One large shield a year hides the drives and wiring in a humanoid robot's chest and gives the figure its armoured front. With the line through the shoulder axes as datum, the trunk's side plates are 300 mm apart outside with their front edge 60 mm ahead, and the shield is held by two cross ribs, 12 mm thick, fitted inside it at 72 and 140 mm below and screwed to those plates. It should reach from the neck down over the waist, where the pelvis, its front 73 mm ahead at about 400 below, turns and tilts behind it; it takes only light knocks and should weigh little.

A shell 483 mm high and 324 wide is mostly surface, so a thin sheet suits it. I vacuum-form ABS over a male tool. On a common resin printer it would come in several pieces with glued seams, while one tool is quick to cut even for a single shield.

Forming decides the details. The finished wall is 1.8 mm, the flanks open by 3° so that the shield lifts off the tool, and the ledges are sloped, with no undercut. A panel raised on a lower border, with four shallow ledges across its lower half, keeps so thin a face from drumming.

The rear edge is trimmed 66 mm ahead of the shoulder line, 6 mm clear of the side plates. The top is closed. The lower end is cut off open at 453 mm below the datum, so that the pelvis can move behind it. There are no holes: the ribs are glued inside, and no screw shows in front.

The model, in CadQuery:

```python
"""Chest shield. It faces -y, and heights count from the floor: the line through the shoulder axes lies at y = 0, z = 1312."""

import math
import cadquery as cq


def rounded(points, radii):
    """A closed wire through the points, with a radius at each."""
    ends, arcs = [], []
    for k, (here, radius) in enumerate(zip(points, radii)):
        back, on = (points[k - 1] - here).normalized(), (points[(k + 1) % len(points)] - here).normalized()
        half = back.getAngle(on) / 2
        reach = radius / math.tan(half)
        ends.append((here + back * reach, here + on * reach))
        if radius:
            middle = here + (back + on).normalized() * (radius * (1 / math.sin(half) - 1))
            arcs.append(cq.Edge.makeThreePointArc(ends[k][0], middle, ends[k][1]))
        else:
            arcs.append(None)
    edges = []
    for k, arc in enumerate(arcs):
        start, end = ends[k][1], ends[(k + 1) % len(ends)][0]
        if arc:
            edges.append(arc)
        if (end - start).Length > 1e-6:
            edges.append(cq.Edge.makeLine(start, end))
    return cq.Wire.assembleEdges(edges)


def section(half):
    """A closed wire in space that is symmetric about x = 0, from the corners (x, y, z, radius) of its +x half."""
    corners = both_halves(half)
    return rounded([cq.Vector(*c[:3]) for c in corners], [c[3] for c in corners])


def both_halves(half):
    """The corners of an outline that is symmetric about x = 0, from those of its +x half."""
    return [*half, *((-c[0], *c[1:]) for c in reversed(half) if c[0])]


FAR = 400
SHIELD = [(1345, 1345, 121, 91, 94, 2, 38, 98, 0), (1336, 1336, 131, 99.5, 102, 2.5, 41, 107.5, 0), (1328, 1328, 134, 100, 104, 3, 42, 110, 0),
          (1316, 1316, 138, 100, 99, 19, 44, 131, 0), (1311, 1311, 140, 100, 100, 22, 45, 135, 0), (1226, 1226, 158, 101, 137, 13, 62, 141, 0),
          (1160, 1160, 160, 102, 141, 11, 62, 141, 0), (1066, 1102, 160, 100, 141, 10, 50, 134, 5), (1000, 1010, 159, 97, 140, 9, 54, 130, 4), (942, 950, 156, 93, 137, 9, 54, 126, 4),
          (894, 900, 152, 88, 133, 9, 54, 121, 4), (840, 840, 144, 82, 125, 9, 56, 114, 0)]
SHIELD_EDGE, SHIELD_LOW = 66, 859  # open below, so that the hips pass
SHIELD_WALL, SHIELD_CROWN, SHIELD_RAMP, SHIELD_BEVEL = 1.8, 0.035, 1.3, 0.8  # a ledge's height and the bevel's width, for each mm that they rise
SHIELD_DRAFT = 0.055  # 3 degrees


def sunk_corner(rows, i, j, inset):
    """Corner j of row i, sunk under the facets that meet in it. A row runs from the +x edge to the middle."""
    here = rows[i][j]
    downward = [(rows[k][j] - here) * (k - i) for k in (i - 1, i + 1) if 0 <= k < len(rows)]
    inward = [(rows[i][k] - here) * (k - j) for k in (j - 1, j + 1) if 0 <= k < len(rows[i])]
    normals = [down.cross(over).normalized() for down in downward for over in inward]
    mean = sum(normals, cq.Vector()) * (1 / len(normals))
    if not here.x:
        mean = cq.Vector(0, mean.y, mean.z)
    return here + mean * (inset / mean.dot(mean))


def shield_body(inset, past):
    """Facets through the shield's rows; past lengthens them at the open edge."""
    rows, edge = [], past - SHIELD_EDGE
    for middle, sides, half, border, panel, high, face, depth, step in SHIELD:
        for proud in ([0, step] if step else [0]):
            z, z_sides, front = middle - SHIELD_RAMP * proud, sides - SHIELD_RAMP * proud, -depth - proud
            rows.append([cq.Vector(*p) for p in [
                (half + SHIELD_DRAFT * (edge + border), edge, z_sides), (half, -border, z_sides), (panel + SHIELD_BEVEL * max(high, 8), -border - 0.5, z_sides),
                (panel, -border - high - proud / 2, z_sides), (face, front + SHIELD_CROWN * face, z), (0, front, z)]])
    radii = [0, 7 - inset, 3 + inset, 6 - inset, 14, 800]
    sections = [section([(*sunk_corner(rows, i, j, inset).toTuple(), radius) for j, radius in enumerate(radii)]) for i in range(len(rows))]
    return cq.Workplane(obj=cq.Solid.makeLoft(sections, True))


def shield_solid(inset=0, past=0):
    """The shield as a solid; with inset, the room inside it, which is also the forming tool."""
    low, high, taper = SHIELD[-1][0] + 3, SHIELD[0][0] - 3 - inset, 100 * SHIELD_DRAFT
    ends = (
        cq.Workplane("YZ")
        .polyline([(100 - SHIELD_EDGE, low - taper), (-100 - SHIELD_EDGE, low + taper), (-100 - SHIELD_EDGE, high - taper), (100 - SHIELD_EDGE, high + taper)])
        .close()
        .extrude(FAR, both=True)
    )
    return shield_body(inset, past).intersect(ends)


below = cq.Workplane("XY", origin=(0, 0, SHIELD_LOW - FAR)).box(2 * FAR, 2 * FAR, FAR, centered=(True, True, False))

result = shield_solid().cut(shield_solid(SHIELD_WALL, 2)).cut(below)
```
